A steel stop block in a robot arm's elbow needs a cushion on each of its two end faces, 800 a year. The block is 12 mm thick and spans radii of 62 to 86 mm from the elbow's axis. A groove in the turning link comes round to meet it. The groove runs from 61 to 87 mm radius, its end corners have 4 mm radii, and its wall covers 9 mm of the block's thickness. At the end of the working range there are still 9.7° between block and groove end, and nothing may touch before that. After a control fault the link can arrive at 320°/s with about 40 J, and the drive may go on pushing with 135 N m. Some grease is about.

I want as much rubber as the gap allows. A 9° sector fills it to within 0.7°, about 0.9 mm at mid radius, and is some 11.6 mm long there. It has the block's own radii and 12 mm thickness, so it stays 1 mm clear of the groove's sides. The 4 mm corners match the groove's, so the end meets it flat and not on two edges.

The drive alone pushes with 135 / 0.074 = 1.8 kN. Over roughly 16 × 9 mm of flat contact that is 13 MPa, so I take a hard grade, 90 Shore A, in NBR, which stands grease.

The 40 J of a full-speed hit is more than this little volume can take repeatedly. It is therefore a piece to renew after such a hit: glued on, and cut by water jet from 12 mm sheet without a mould. A laser would char rubber this thick, and the glued face is a cut one.

CAD program (FreeCAD, mm):

```python
"""J3 bumper."""

import math

import FreeCAD as App
import Part
from FreeCAD import Vector

J3_BUMPER = 9  # degrees
STOP_RADII = (62, 86)
STOP_T = 12
STOP_CORNER = 4


def polar(radius, angle):
    angle = math.radians(angle)
    return Vector(radius * math.cos(angle), radius * math.sin(angle), 0)


def sector(radii, start, end):
    """Part of a ring, between two angles."""
    inner, outer = [[polar(r, a) for a in (start, (start + end) / 2, end)] for r in radii]
    return Part.Face(Part.Wire([
        Part.LineSegment(inner[0], outer[0]).toShape(),
        Part.Arc(*outer).toShape(),
        Part.LineSegment(outer[2], inner[2]).toShape(),
        Part.Arc(*reversed(inner)).toShape(),
    ]))


bumper = sector(STOP_RADII, -J3_BUMPER / 2, J3_BUMPER / 2).extrude(Vector(0, 0, -STOP_T))
corners = [e for e in bumper.Edges if e.BoundBox.ZLength > STOP_T / 2]
bumper = bumper.makeFillet(STOP_CORNER, corners)

result = bumper
Part.show(result)
```
